This plate closes the inner side of a hollow toy arm, links it to its drive and carries a drumstick. Distances are from the shoulder's centre, with the arm level. The shell has a 7.2 mm shoulder radius, a 9.2 mm upper arm running forward and 38 degrees down for 18.7 mm, and a 7.4 mm forearm rising at 22 degrees for 18.2 mm to a hand of 5.7 mm radius. The elbow is rounded to 5.4 mm radius about a point 1 mm below the bend. The claw's floor lies 3 mm beyond the hand's centre and is 3.8 mm wide; its sides open to 9.1 mm at 6 mm from that centre. Its four tabs, 0.2 mm thick, sit on the rim: one behind the shoulder, two beside the upper arm 11.6 mm down, one in the hand's claw, 2.4 mm wide, the rest 2 mm. The drive has two tabs, 0.5 by 3 mm, 3 mm either side of centre; the arm hangs 5 degrees low on it. The stick's 1.5 mm pin, with a 3 mm collar, stands 30.8 mm forward and 4.7 mm down, leaning 23 degrees forward of square. Finger load 16 N mm; 50,000 a year.

The plate follows the shell's outline, so the two make a closed box, and there 0.3 mm DC01 would be stiff enough for 16 N mm. The stick's flap would not be, as shown below, so the plate is 0.5 mm thick. It is painted, since it shows from the front.

Four notches in the edge take the shell's tabs, each 0.3 mm longer than its tab. At the shoulder two slots of 1.0 by 3.1 mm take the drive's tabs. They are turned by 5 degrees, so that the drive stands upright while the arm hangs low.

The stick has to lean 23 degrees. A bent pin or a wedge would be a further piece, so I lance a flap 3.4 mm wide out of the plate and bend it into the arm by that angle. The pin then stands square on the flap in a 1.6 mm hole, with 0.9 mm of sheet on each side. The flap has 0.5 mm of air along both edges and a bend radius of 0.5 mm. It is cut free of the box, and so it sets the plate's thickness: in 0.3 mm sheet, 16 N mm on the stick would put 16 / (3.4 x 0.3² / 6) = 314 MPa in its bend, while DC01 yields at 140 to 280 MPa. In 0.5 mm it is 16 / (3.4 x 0.5² / 6) = 113 MPa. I ask the designers of the shell, the drive and the pin to make the shell's tabs, the drive's tabs and the pin's tail reach 0.2 mm further than a 0.3 mm plate would need. The drive and the stick keep their places, and the shell sits 0.2 mm further from the body. Everything is done in one progressive die.

CAD program (build123d, mm):

```python
"""Left arm plate. Closes the arm below z = 0; the shoulder's centre is the origin, forward is -x and up is +y. Two slots take the tabs of the drive (ROCKER)."""

import functools
from math import atan2, cos, radians, sin, tan
from build123d import *

TIN = 0.2
TAB_W = 2.0
TAB_R = 0.15
PIN_HOLE = 1.6
STUD_D = 3.0
ARM_PLATE_T = 0.5  # for the bend of the stick's flap; the closed box would do with 0.3
SHOULDER_R, UPPER_L, UPPER_W, UPPER_DROP = 7.2, 18.7, 9.2, 38
ELBOW_R, ELBOW_SAG, FORE_L, FORE_W, FORE_RISE = 5.4, 1.0, 18.2, 7.4, 22
HAND_R, CLAW_AT, CLAW_W = 5.7, 3.0, 3.8
CLAW_TAB_W, UPPER_TAB_AT = 2.4, 11.6
ARM_POSE = {1: -5, -1: 17.6}  # raised by, degrees
STICK_TURN = {1: 23, -1: 0}  # forward of square, degrees
STICK_HINGE, STICK_FLAP_W, STICK_AT = 2.8, 3.4, 2.1
BUSH_SQUARE = 3.0
SQUARE_HOLE = BUSH_SQUARE + 0.04  # for the right arm only; not cut here
ROCKER_T = 0.5
ROCKER_W = 5.0
ROCKER_TAB_W = 3.0
ROCKER_R = 0.25  # of its folds
ROCKER_TAB_AT = ROCKER_W / 2 + ROCKER_R + ROCKER_T / 2


def polar(r, angle, about=(0, 0)):
    return (about[0] + r * cos(radians(angle)), about[1] + r * sin(radians(angle)))


ELBOW = polar(UPPER_L, 180 + UPPER_DROP)
HAND = polar(FORE_L, 180 - FORE_RISE, ELBOW)
ELBOW_DISC = (ELBOW[0], ELBOW[1] - ELBOW_SAG)


def band(points, t, r):
    """Section of a sheet t thick whose middle runs through points; r is the inside radius of its folds."""
    points = [Vector(*p) for p in points]
    ways = [(b - a).normalized() for a, b in zip(points, points[1:])]
    left = [Vector(-w.Y, w.X) for w in ways]
    with BuildSketch() as section:
        with BuildLine():
            for off in (t / 2, -t / 2):
                last = points[0] + left[0] * off
                for k, corner in enumerate(points[1:-1]):
                    turn = atan2(ways[k].cross(ways[k + 1]).Z, ways[k].dot(ways[k + 1]))
                    back = (r + t / 2) * tan(abs(turn) / 2)
                    start, end = corner - ways[k] * back + left[k] * off, corner + ways[k + 1] * back + left[k + 1] * off
                    if (start - last).length > 1e-6:
                        Line(last, start)
                    TangentArc(start, end, tangent=ways[k])
                    last = end
                Line(last, points[-1] + left[-1] * off)
            for k in (0, -1):
                Line(points[k] + left[k] * (t / 2), points[k] - left[k] * (t / 2))
        make_face()
    return section.sketch


def straightened(points, t, r):
    """The same run with its last fold still open, as a tab leaves the die."""
    a, b, c = (Vector(*p) for p in points[-3:])
    turn, mid = radians((b - a).get_angle(c - b)), r + t / 2
    end = b + (b - a).normalized() * ((c - b).length - 2 * mid * tan(turn / 2) + mid * turn)
    return [*points[:-2], (end.X, end.Y)]


def leaf(at, along, toward, width, points, t=TIN, r=TAB_R, closed=True):
    """A flange or tab that grows from at; points are (along, toward) on the middle of the sheet."""
    plane = Plane(origin=at, x_dir=along, z_dir=Vector(along).cross(Vector(toward)))
    with BuildPart() as tab:
        extrude(plane * band(points if closed else straightened(points, t, r), t, r), amount=width / 2, both=True)
    return tab.part


def sided(part, side):
    """The left piece, or its mirror image for the right."""
    with BuildPart() as piece:
        add(part if side > 0 else part.mirror(Plane.XY))
    return piece.part


HAND_FRAME = Pos(*HAND) * Rot(Z=180 - FORE_RISE)
ARM_TABS = [  # where each stands on the outline, which way is out, its width
    (polar(CLAW_AT, 180 - FORE_RISE, HAND), 180 - FORE_RISE, CLAW_TAB_W),
    *[(polar(UPPER_W / 2, UPPER_DROP + way, polar(UPPER_TAB_AT, 180 + UPPER_DROP)), UPPER_DROP + way, TAB_W) for way in (-90, 90)],
]


@functools.cache
def arm_outline():
    with BuildSketch() as arm:
        Circle(SHOULDER_R)
        with Locations(Rot(Z=180 + UPPER_DROP)):
            Rectangle(UPPER_L, UPPER_W, align=(Align.MIN, Align.CENTER))
        with Locations(HAND_FRAME):
            Rectangle(FORE_L, FORE_W, align=(Align.MAX, Align.CENTER))
        with Locations(ELBOW_DISC):
            Circle(ELBOW_R)
        with Locations(HAND_FRAME):
            Circle(HAND_R)
            Polygon((CLAW_AT, CLAW_W / 2), (CLAW_AT, -CLAW_W / 2), (2 * CLAW_AT, -1.2 * CLAW_W), (2 * CLAW_AT, 1.2 * CLAW_W), align=None, mode=Mode.SUBTRACT)
        fillet(arm.vertices().filter_by(lambda v: v.X < 0), 1.3)
    return arm.sketch


STICK_ROOT = (HAND[0] + STICK_HINGE, HAND[1])
FLAP_R = 0.5


def stick_seat(side):
    """The plane on the body side of the arm plate where the stick stands; on the left it is a flap, bent into the arm."""
    along = Vector(-cos(radians(STICK_TURN[side])), 0, sin(radians(STICK_TURN[side])))
    up = Vector(along.Z, 0, -along.X)
    return Plane(Vector(*STICK_ROOT, -ARM_PLATE_T / 2) + along * STICK_AT - up * (ARM_PLATE_T / 2), x_dir=along, z_dir=up)


side = 1

with BuildPart() as plate:
    with BuildSketch():
        add(arm_outline())
        for at, way, width in [*ARM_TABS, (polar(SHOULDER_R, UPPER_DROP), UPPER_DROP, TAB_W)]:
            with Locations(Pos(*at) * Rot(Z=way)):
                Rectangle(2 * (TIN + TAB_R), width + 0.3, mode=Mode.SUBTRACT)
        if side > 0:
            with PolarLocations(ROCKER_TAB_AT, 2, ARM_POSE[side]):
                Rectangle(ROCKER_T + 2 * ROCKER_R, ROCKER_TAB_W + 0.1, mode=Mode.SUBTRACT)
        else:
            Rectangle(SQUARE_HOLE, SQUARE_HOLE, mode=Mode.SUBTRACT)
    extrude(amount=-ARM_PLATE_T)
    if STICK_TURN[side]:
        length = STICK_AT + STUD_D / 2
        with Locations((STICK_ROOT[0] - (length - 0.1) / 2, STICK_ROOT[1], 0)):
            Box(length + 0.9, STICK_FLAP_W + 1, 4 * ARM_PLATE_T, mode=Mode.SUBTRACT)
        add(leaf((*STICK_ROOT, -ARM_PLATE_T / 2), (-1, 0, 0), (0, 0, 1), STICK_FLAP_W, [(-0.5, 0), (0, 0), polar(length, STICK_TURN[side])], ARM_PLATE_T, FLAP_R))
    with BuildSketch(stick_seat(side)):
        Circle(PIN_HOLE / 2)
    extrude(amount=ARM_PLATE_T, mode=Mode.SUBTRACT)

result = sided(plate.part, side)
```
